This panel closes the nose of a pool-cleaning robot and carries the sensor that finds walls. 20,000 are needed a year.

Datum: x from the middle, y rearward from the front axle, z up from the floor. The axle is at z 80.

- Fits between two chassis sides whose inner faces are at x ±145.
- Behind its lower edge stands the chassis's roller hood, of 53 mm outer radius about y -33.9, z 46.1. The hood's front edge is at y -58.5, from z 89.6 to 93, and its top is hollowed to leave 0.3 mm round the sensor's horn. Above it, the shell ends on an arc of 63.8 mm radius about the axle.
- Is held from behind at two chassis tabs: front faces at y -36, 4.2 mm holes at x ±90, z 112.
- Holds a glued sensor 16 mm across and 12 mm long, with a 20 mm collar behind. Its face is at x 0, y -32, z 113.8, and looks straight ahead through a clear, widening view.
- Stays behind y -80, where the tracks meet a wall.
- Lives in sun and chlorinated water.

The shell's arc sets the form: a part cylinder of 63.5 mm radius, which leaves 0.3 mm. It is 289.4 mm long, for 0.3 mm at each end, where a 3 mm cove runs up to the chassis side.

Sun and pool water call for ASA, injection moulded with a 2.8 mm wall. The mould opens forward, so the lower edge slopes about 3° and everything behind points straight back.

The sensor sits some 22 mm behind the skin. A horn moulded in one with the panel opens from its bore to about 29 mm at the face, with a 1.5 mm blended edge. The bore narrows to 16.3 mm at the back, where the sensor's collar meets the horn's end.

Two bosses reach back to y -36.1, just short of the tabs. Each has a cored pilot 14 mm deep for a 3.5 mm thread-forming screw, so no fixing shows in front.

The part in CadQuery (millimetres):

```python
"""Front panel."""

import math
import cadquery as cq

WALL, DRAFT = 2.8, 0.6  # shells; degrees
FRONT_Z = 80
FLANGE_IN = 145
NOSE_R, NOSE_Z, NOSE_COVE, HORN_Z, HORN_D, HORN_BLEND, SONAR_Y, SONAR_D = 63.5, 90, 3, 113.8, 29, 1.5, -32, 16
NOSE_SCREWS, NOSE_TAB_Y = [(-90, 112), (90, 112)], -36


def lean(h, degrees=DRAFT):
    return abs(h) * math.tan(math.radians(degrees))


def turned(profile, at):
    """A body of revolution along y from (radius, y) points."""
    return cq.Workplane("XY", origin=at).polyline(profile).close().revolve(360, (0, 0, 0), (0, 1, 0))


def peg(at, d, h):
    """A boss, d across at its root."""
    return turned([(0, 0), (d / 2, 0), (d / 2 - lean(h), h), (0, h)], at)


def pilot(at, screw, depth):
    """The cored hole for a thread-forming screw, with its lead-in."""
    r = 0.4 * screw
    return turned([(0, 0.1), (r + 0.5, 0.1), (r, -0.4), (r - lean(depth, 0.5), -depth), (0, -depth)], at)


def nose_drum(r, x=FLANGE_IN - 0.3):
    return cq.Workplane("YZ", origin=(-x, 0, FRONT_Z)).circle(r).extrude(2 * x)


def nose_skin(x=FLANGE_IN - 0.3):
    """The nose, with the cove that runs up to the flange at each end."""
    end, rim = FLANGE_IN - 1.1, NOSE_R + NOSE_COVE + 0.2
    cove = NOSE_COVE * (1 - math.sqrt(0.5))
    return (
        cq.Workplane("XY", origin=(0, 0, FRONT_Z))
        .moveTo(NOSE_COVE - end, NOSE_R)
        .lineTo(end - NOSE_COVE, NOSE_R)
        .threePointArc((end - cove, NOSE_R + cove), (end, NOSE_R + NOSE_COVE))
        .lineTo(end, rim)
        .lineTo(x - 0.2, rim)
        .lineTo(x, NOSE_R - WALL / 2)
        .lineTo(x, 0)
        .lineTo(-x, 0)
        .lineTo(-x, NOSE_R - WALL / 2)
        .lineTo(0.2 - x, rim)
        .lineTo(-end, rim)
        .lineTo(-end, NOSE_R + NOSE_COVE)
        .threePointArc((cove - end, NOSE_R + cove), (NOSE_COVE - end, NOSE_R))
        .close()
        .revolve(360, (0, 0, 0), (1, 0, 0))
    )


def horn(w):
    """The sonar's horn, w outside its bore."""
    mouth, throat = HORN_D / 2 + w, SONAR_D / 2 + 0.15 + w
    return turned([(0, -36), (mouth + 1.2, -36), (mouth - 0.5, -11 + 0.4 * w), (mouth - 2.4, -4.5 + 0.7 * w), (throat + 0.2, w), (throat, 12), (0, 12)],
                  (0, SONAR_Y, HORN_Z))


NOSE_EDGE = [(-70, NOSE_Z - 0.4), (NOSE_TAB_Y + 2, NOSE_Z + 1.6)]  # the drafted lower edge

window = (
    cq.Workplane("YZ", origin=(-200, 0, 0))
    .polyline([*NOSE_EDGE, (NOSE_TAB_Y + 2, 150), (-70, 150)])
    .close()
    .extrude(400)
)

panel = nose_skin().cut(nose_drum(NOSE_R - WALL, 200)).intersect(window)
panel = panel.union(horn(2.2).intersect(nose_drum(NOSE_R - WALL / 2))).cut(horn(0))

# the horn's mouth in the outer face of the nose
pierced = [f for f in panel.faces("%CYLINDER").vals() if f.innerWires() and f.Center().y < SONAR_Y - 10]
face = min(pierced, key=lambda f: f.Center().y)
panel = panel.newObject(face.innerWires()[0].Edges()).fillet(HORN_BLEND)

for x, z in NOSE_SCREWS:
    panel = panel.union(peg((x, NOSE_TAB_Y - 24.1, z), 7.9, 24).intersect(nose_drum(NOSE_R - WALL / 2)))
    panel = panel.cut(pilot((x, NOSE_TAB_Y - 0.1, z), 3.5, 14))

result = panel
```
